Power cables enter a wall cabinet from below through three M40 glands and one M20, whose places the installer chooses on site, and this part closes the floor opening and carries them. From the opening's centre: the opening is 320 x 119 in an underside 400 wide and 177 deep; six 4.8 mm screws go up into the floor at 0 and 164 to each side, 71 in front and behind, each through a steel ring 10 across and 2.5 high; 4 mm foam fills the gap round a 319 x 113 window; and an M6 earth stud is welded on top, 110 to the right and 40 forward. The cables may pull down with 300 N, the joint must hold IP54 in a splashed room at 40 °C, and 2,000 are needed a year.

The plate must seal all round while cables hang on it, and the installer must be able to punch it. I leave it blank, since the glands' places aren't known beforehand. It is laser cut from DC01, which ordinary gland punches go through, and powder coated against splashes.

At 346 x 160 it laps the opening by 13 mm at the ends and 20.5 at front and back. The screw holes lie 9 mm from the edges, so each 10 mm ring is fully covered, with 4 mm of foam outside it.

Thickness decides the seal. The foam and the cables push the plate away from the floor between screws up to 164 mm apart. I use 3 mm; a 2 mm plate would bend (3/2)³ = 3.4 times as far. By estimate the foam keeps about 30% of squeeze midway between the screws under 300 N, still to be tested. The 5.5 mm holes give the screws 0.7 mm of play.

The part in FreeCAD (millimetres):

```python
"""Gland plate. Blank: the installer punches it for the glands. With 300 N of cables on it, the gasket should still be squeezed by about 30% between the screws: an estimate, not yet tested."""

import FreeCAD as App
import Part
from FreeCAD import Vector

CLEAR_M5 = 5.5
OPENING_R = 6
GLAND_PLATE, GLAND_SCREWS = (346, 160), (164, 142)
GLAND_THICK = 3

GLAND_SPOTS = [(i * GLAND_SCREWS[0], j * GLAND_SCREWS[1] / 2) for j in (1, -1) for i in (-1, 0, 1)]

width, height = GLAND_PLATE
plate = Part.makeBox(width, height, GLAND_THICK, Vector(-width / 2, -height / 2, 0))
corners = [e for e in plate.Edges if abs(e.BoundBox.ZLength - GLAND_THICK) < 0.01]
plate = plate.makeFillet(OPENING_R, corners)

holes = [Part.makeCylinder(CLEAR_M5 / 2, GLAND_THICK, Vector(x, y, 0)) for x, y in GLAND_SPOTS]
plate = plate.cut(holes)

result = plate
Part.show(result)
```
